At the nose of a palm-sized drone, a distance sensor must look forward and survive bumps. In mm from the aircraft's centre at floor level, y forward, its 8 x 7.5 x 0.8 board stands upright with its rear face at y 40.3 and its middle at z 20.75, carries a 4.9 x 2.5 x 1.56 sensor in front at z 19.1, and is pushed in once from the rear, where its wires leave. The part sits on two 2.85 screw posts at x ±6.1, y 29.8, between a circuit board's top at z 24.7 and the posts' shoulders at z 25.6; it passes an 8.2 wide notch in the frame's nose at y 39, and must clear a 4 wide switch at y 32.2 between the posts. The chassis ends at y 39.4, guards leave 11 of width ahead of it, and the yearly need is 60,000.

A bumped part this small should be tough and slightly springy, so I choose nylon, injection moulded. The housing is 10 mm wide and reaches from y 39.6 to 44.1. A 6.2 x 2.4 mm eye in its front wall clears the sensor's emitter and receiver.

A flat tongue 0.9 mm thick runs back through the notch and forks round the switch. Its two holes, which break out at the outer edges, fit round the posts, and the screws that hold the circuit board clamp it as well.

The sensor board snaps in without screws. Two rigid barbs, 0.4 mm high, hold its upper edge, and two more stand on a spring tongue 0.6 mm thick in the floor. That tongue dips 0.6 mm as the board passes. Over 2.9 mm that strains its root by 1.5 x 0.6 x 0.6/2.9² = 6%, which is high even for a single bend, so it has to be tested with dry and with conditioned nylon. The pocket and the eye each need a slide in the mould.

The model, in CadQuery:

```python
"""Sensor holder."""

import math
import cadquery as cq

HEIGHT = 34.8
WALL = 0.9  # the flat tongue; the front wall is 0.1 thicker
PLAY = 0.1
NOSE = 39.4
BOSS_D = 3
HOLDER_HALF, HOLDER_FRONT, HOLDER_LOW, HOLDER_TOP = 5, 44.1, 16, 26.8
EYE_Z, EYE, BEZEL = 19.1, (6.2, 2.4), (7, 4.4)
SLIT_X, SLIT_WIDE, SLIT_LONG = 2, 1.2, 2.2
SNAP_BARB, SNAP_THICK, SNAP_KERF = 0.4, 0.6, 0.6  # height of a barb, thickness of the tongue, width of the cuts that free its end
BOARD = 0.8
MAIN_Z = 23.9
MAIN_TOP = MAIN_Z + BOARD
NOSE_SCREWS = [(6.1, 29.8), (-6.1, 29.8)]
RANGE_BOARD, RANGE_Y, RANGE_Z = (8, 7.5), 40.3, 20.75  # size, rear face, middle


def outline(corners, z=0.0, grow=0.0):
    """A closed outline through corners (x, y, radius), anticlockwise, moved outward by grow, at height z."""
    points, arcs = [cq.Vector(x, y, z) for x, y, _ in corners], []
    for k, p in enumerate(points):
        a, b = (p - points[k - 1]).normalized(), (points[(k + 1) % len(points)] - p).normalized()
        turn = math.atan2(a.cross(b).z, a.dot(b))
        side, inward = math.copysign(1, turn), (b - a).normalized()
        r = max(corners[k][2] + side * grow, 0.1)
        p = p - inward * (side * grow / math.cos(turn / 2))
        run = r * abs(math.tan(turn / 2))
        arcs.append((p - a * run, p + inward * (r / math.cos(turn / 2) - r), p + b * run))
    edges = []
    for arc, after in zip(arcs, arcs[1:] + arcs[:1]):
        edges += [cq.Edge.makeThreePointArc(*arc), cq.Edge.makeLine(arc[2], after[0])]
    return cq.Wire.assembleEdges(edges)


def both_sides(half):
    """The right half of a symmetric outline, rear to front, completed by the left."""
    return half + [(-x, y, r) for x, y, r in reversed(half) if x]


def oblong(x0, x1, y0, y1, r=0.2):
    return [(x1, y0, r), (x1, y1, r), (x0, y1, r), (x0, y0, r)]


def drafted(plane, corners, height, draft=1.0, grow=0.0):
    """A prism that has the outline on the plane and narrows toward height."""
    shrink = abs(height) * math.tan(math.radians(draft))
    solid = cq.Solid.makeLoft([outline(corners, 0, grow), outline(corners, height, grow - shrink)], True)
    return cq.Workplane(obj=solid.moved(cq.Location(plane)))


def facing(y, z):
    """A plane that looks to the front; its y axis points down."""
    return cq.Plane(origin=(0, y, z), xDir=(1, 0, 0), normal=(0, 1, 0))


def slab(x0, x1, y0, y1, z0, z1):
    return cq.Workplane("XY", origin=(x0, y0, z0)).box(x1 - x0, y1 - y0, z1 - z0, centered=False)


def slit(long, z0, z1):
    return slab(SLIT_X - SLIT_WIDE / 2, SLIT_X + SLIT_WIDE / 2, RANGE_Y - 0.05, RANGE_Y + long, z0, z1)


rear, (wide, high) = NOSE + 0.2, RANGE_BOARD
seat, end = RANGE_Y + BOARD + 0.05, HOLDER_FRONT - WALL - 0.1
floor, side = RANGE_Z - high / 2 - PLAY, SLIT_X + SLIT_WIDE / 2

# the holder filled
plan = both_sides([(HOLDER_HALF, rear, 0.2), (HOLDER_HALF, HOLDER_FRONT - 1.5, 0.8), (HOLDER_HALF - 1.2, HOLDER_FRONT, 0.8)])
middle = cq.Plane(origin=(0, 0, MAIN_TOP))
roof = (
    cq.Workplane("YZ", origin=(-6, 0, 0))
    .polyline([
        (rear, HOLDER_TOP),
        (HOLDER_FRONT - 1.5, HOLDER_TOP - 0.6),
        (HOLDER_FRONT + 0.1, MAIN_TOP + 0.4),
        (HOLDER_FRONT + 0.1, HEIGHT),
        (rear, HEIGHT),
    ])
    .close()
    .extrude(12)
)
whole = (
    drafted(middle, plan, HOLDER_LOW - MAIN_TOP, 0.6)
    .union(drafted(middle, plan, HOLDER_TOP - MAIN_TOP, 2))
    .cut(roof)
)

# forked tongue, clamped with the main board
x, y = NOSE_SCREWS[0]
fork = both_sides([
    (2.6, 34.6, 0.5),
    (2.6, y + 0.6, 0.5),
    (4, y - 2.3, 0.5),
    (x + 0.9, y - 2.3, 0.3),
    (x + 0.9, y + 3.4, 0.8),
    (4, y + 4.6, 0.5),
    (4, rear + 0.5, 0.2),
])
bosses = cq.Workplane(middle).pushPoints(NOSE_SCREWS).circle(BOSS_D / 2 + 0.02).extrude(WALL)
tongue = cq.Workplane("XY").add(outline(fork, MAIN_TOP)).toPending().extrude(WALL).cut(bosses)
whole = whole.union(tongue)

# the pocket cored from the rear
dip = drafted(facing(rear, RANGE_Z), oblong(side + 2 * PLAY, wide / 2, 0, high / 2 + SNAP_BARB - PLAY), seat - rear, 1, PLAY)
pocket = (
    drafted(facing(rear, RANGE_Z), oblong(-wide / 2, wide / 2, -high / 2, high / 2), seat - rear, 1, PLAY)
    .union(drafted(
        facing(RANGE_Y + BOARD, RANGE_Z),
        oblong(0.7 - wide / 2, wide / 2 - 0.7, 0.35 - high / 2, high / 2 - 0.35, 0.4),
        end - RANGE_Y - BOARD,
    ))
    .union(drafted(facing(rear, RANGE_Z), oblong(-SLIT_X, SLIT_X, 0, high / 2), end - rear, 1, PLAY))  # over the spring tongue
    .union(dip)  # lets the board dip
    .union(dip.mirror("YZ"))
)
for x in (SLIT_X, -SLIT_X):  # barbs behind the board
    for way in (1, -1):
        edge = RANGE_Z + way * (high / 2 + PLAY)
        barb = (
            cq.Workplane("YZ", origin=(x - SLIT_WIDE / 2, 0, 0))
            .polyline([
                (rear, edge),
                (RANGE_Y - 0.15, edge - way * SNAP_BARB),
                (RANGE_Y - 0.05, edge - way * SNAP_BARB),
                (RANGE_Y - 0.05, edge),
            ])
            .close()
            .extrude(SLIT_WIDE)
        )
        pocket = pocket.cut(barb)

# the eye cored from the front
eye = drafted(
    facing(HOLDER_FRONT, EYE_Z), oblong(-EYE[0] / 2, EYE[0] / 2, -EYE[1] / 2, EYE[1] / 2, 0.9), -WALL - 0.2, 5
).union(drafted(
    facing(HOLDER_FRONT, EYE_Z - 0.4), oblong(-BEZEL[0] / 2, BEZEL[0] / 2, -BEZEL[1] / 2, BEZEL[1] / 2, 0.6), -0.2, 10
))

# the slits over the board's barbs, and those round the spring tongue under them
upper_slits = (
    slit(BOARD + 0.05, RANGE_Z + high / 2 - 0.3, HOLDER_TOP)
    .union(slit(SLIT_LONG, MAIN_TOP + 0.6, HOLDER_TOP))
    .mirror("YZ", union=True)
)
lower_slits = (
    slit(end - RANGE_Y, HOLDER_LOW, floor + SNAP_BARB + PLAY)
    .union(slab(side, side + SNAP_KERF, rear, seat, HOLDER_LOW, floor + PLAY))
    .mirror("YZ", union=True)
    .union(slab(-side, side, rear, end, HOLDER_LOW, floor - SNAP_THICK))
)

result = whole.cut(pocket).cut(eye).cut(upper_slits).cut(lower_slits)
```
